In a prosthetic elbow, the flat end of a lock spring must be anchored to the aluminium frame against a pull of 2.7 kN. The end is 3.5 mm wide and 0.75 mm thick. It lies parallel to the frame, with its middle 0.97 mm in front of the face of a boss, and stops 2.5 mm past the hole's centre line. The boss has a 6 mm blind hole, 8.1 mm deep. Spring and anchor are joined first and hardened together to 48 HRC; the frame can't stand that heat, so they meet it afterwards. Quantity: 500 a year.

The anchor is a short pin: brazed to the spring while both are soft, then bonded into the frame when cold. It is turned from 420 stainless, so it hardens with the spring.

Its diameter is 5.94 mm, which leaves a thin film of adhesive in the 6 mm hole. Of its 9 mm length about 7.6 mm sits in the boss, and the floor stays clear by 0.45 mm.

A groove across the outer end, 3.7 mm wide and 0.8 mm deep, takes the spring's end. Floor and sides give about 25 mm² of braze, so 2.7 kN means some 110 MPa.

The spring pulls less than 1 mm in front of the boss, so the pin bends little: 2.7 N m on its full section is 130 MPa. The inner end has a 0.5 mm chamfer to start it in the hole.

CAD program (build123d, mm):

```python
"""Counter pin. The counter spring's anchored leg is brazed into the groove across its end; it is bonded into a boss of the inner frame.

Along z, from its grooved outer end, which stands 1.35 mm in front of the boss's face, into the hole; x runs along the spring's end.
"""

from build123d import *

PRESS = 0.03  # the adhesive's film all round: the pin is turned twice this under the size of its hole
LOCK_WIRE = (4, 0.6)  # LOCK_ sizes are those of the lock's other spring; this pin holds the counter spring
BRAZE_GAP = 0.05
COUNTER_WIRE = (3.5, 0.4)
COUNTER_PIN = (6, 9)
LOCK_DOUBLER = (LOCK_WIRE[0], 0.8)
COUNTER_DOUBLER = (COUNTER_WIRE[0], 0.3)
LOW = (Align.CENTER, Align.CENTER, Align.MIN)
LOCK_ANCHORED, COUNTER_ANCHORED = (  # the section of each anchored leg, with its doubler
    (wire[0], wire[1] + BRAZE_GAP + doubler[1]) for wire, doubler in ((LOCK_WIRE, LOCK_DOUBLER), (COUNTER_WIRE, COUNTER_DOUBLER)))


def counter_pin_turning():
    diameter, length = COUNTER_PIN
    with BuildPart() as pin:
        Cylinder((diameter - 2 * PRESS) / 2, length, align=LOW)
        chamfer(pin.edges().sort_by(Axis.Z)[-1], 0.5)
    return pin.part


with BuildPart() as pin:
    add(counter_pin_turning())
    Box(2 * COUNTER_PIN[0], COUNTER_ANCHORED[0] + 4 * BRAZE_GAP, COUNTER_ANCHORED[1] + BRAZE_GAP, align=LOW, mode=Mode.SUBTRACT)

result = pin.part
```
